- Keeps fingers from reaching the lower ends of two live fuses from below, while cooling air passes and the fuses stay visible.
- Datum: earthed mounting plate's front y 0, front negative; left fixing screw x 0, z 0.
- Fixing: M5 threads in the plate at x 0 and 79, z 0; cap screws with 8.5 mm heads, driven from the front.
- Fuse blades: x -25 to -19, lowest point z -6.5; and x 51 to 57, lowest point z 24.5. They reach y -82.
- A live rail crosses in front of the plate. It has a slit, z -11 to -7, x -104 to 107, through which this part must slide from the front. Above the slit the rail ends at x -25, and a bolt head there reaches x -11, z -1.5 to 14.5.
- Removed for every fuse change.
- 1,500 a year.

The slit leaves 4 mm of height, so the guard is a flat floor of 2 mm clear polycarbonate, 154 wide and 110 deep, that slides in below the fuses. Rows of slots 5 mm wide let air through and stop a finger. The plastic is flame retardant, cut on a steel-rule die and folded warm.

At the back a flange turns up to take the two screws. It would hit the rail and the bolt head on its way in, so I cut it off left of x -9, which passes the head with 2 mm to spare.

At the front a lip about 20 high stiffens the edge and hinders a finger that comes round it from below. It doesn't close the way in from the front: the right fuse's blade begins 16 mm above the lip, and a finger fits through. So the fuses must be dead before anyone reaches in there. But the lip stands before both screws. On the left a 10.5 mm hole lets the screw's head and the key through; on the right the lip is cut down to 5 mm from x 69 on. So the guard comes off with one key from the front.

The part in CadQuery (millimetres):

```python
"""Guard. The brief's datum lies at x 82, y 1.9, z 397.5 here."""

import cadquery as cq

T = 1.9
GUARD_T = 2
CLEAR = {4: 4.5, 4.8: 5.5, 5: 5.5, 5.5: 6, 6: 6.6, 10: 11}     # screw: its clearance hole
GUARD_X, GUARD_Z, GUARD_FRONT, GUARD_SCREWS = (32, 186), 386.5, -108, [(82, 397.5), (161, 397.5)]
GUARD_LIP, KEY_HOLE = 406, 10.5                  # the left screw and its key go through the lip


def pierce(y, points, d):
    """Cutters for holes through a wall whose middle is at y."""
    return cq.Workplane("XZ", origin=(0, y, 0)).pushPoints(points).circle(d / 2).extrude(4, both=True)


(left, right), back, front, z = GUARD_X, T - GUARD_T / 2, GUARD_FRONT + GUARD_T / 2, GUARD_Z + GUARD_T / 2

# The bent sheet: a low lip in front, a floor and a back wall
guard = (
    cq.Workplane("YZ", origin=(left, 0, 0))
    .polyline([
        (GUARD_FRONT, GUARD_LIP),
        (GUARD_FRONT, GUARD_Z),
        (T, GUARD_Z),
        (T, z + 19),
        (T - GUARD_T, z + 19),
        (T - GUARD_T, GUARD_Z + GUARD_T),
        (GUARD_FRONT + GUARD_T, GUARD_Z + GUARD_T),
        (GUARD_FRONT + GUARD_T, GUARD_LIP),
    ])
    .close()
    .extrude(right - left)
)
guard = guard.edges("|X and >>Z[1]").fillet(GUARD_T)      # inside of the bends
guard = guard.edges("|X and <Z").fillet(2 * GUARD_T)      # outside of the bends

# The back wall starts beside the left screw
guard = guard.cut(
    cq.Workplane("XY", origin=(left, -5, GUARD_Z))
    .box(GUARD_SCREWS[0][0] - 9 - left, T + 5, z + 19 - GUARD_Z, centered=False)
)

# The lip is cut down on the right
guard = guard.cut(
    cq.Workplane("XZ", origin=(0, front, 0))
    .polyline([(147, GUARD_LIP), (151, GUARD_LIP - 4), (151, z + 4), (right, z + 4), (right, GUARD_LIP)])
    .close()
    .extrude(GUARD_T, both=True)
)

# Slots in the floor
guard = guard.cut(
    cq.Workplane("XY", origin=((left + right) / 2, -54, z))
    .rarray(29, 12, 5, 8)
    .slot2D(23, 5)
    .extrude(GUARD_T, both=True)
)

# Screw holes, and the key hole in the lip
guard = guard.cut(pierce(back, GUARD_SCREWS, CLEAR[5]))
guard = guard.cut(pierce(front, GUARD_SCREWS[:1], KEY_HOLE))

result = guard
```
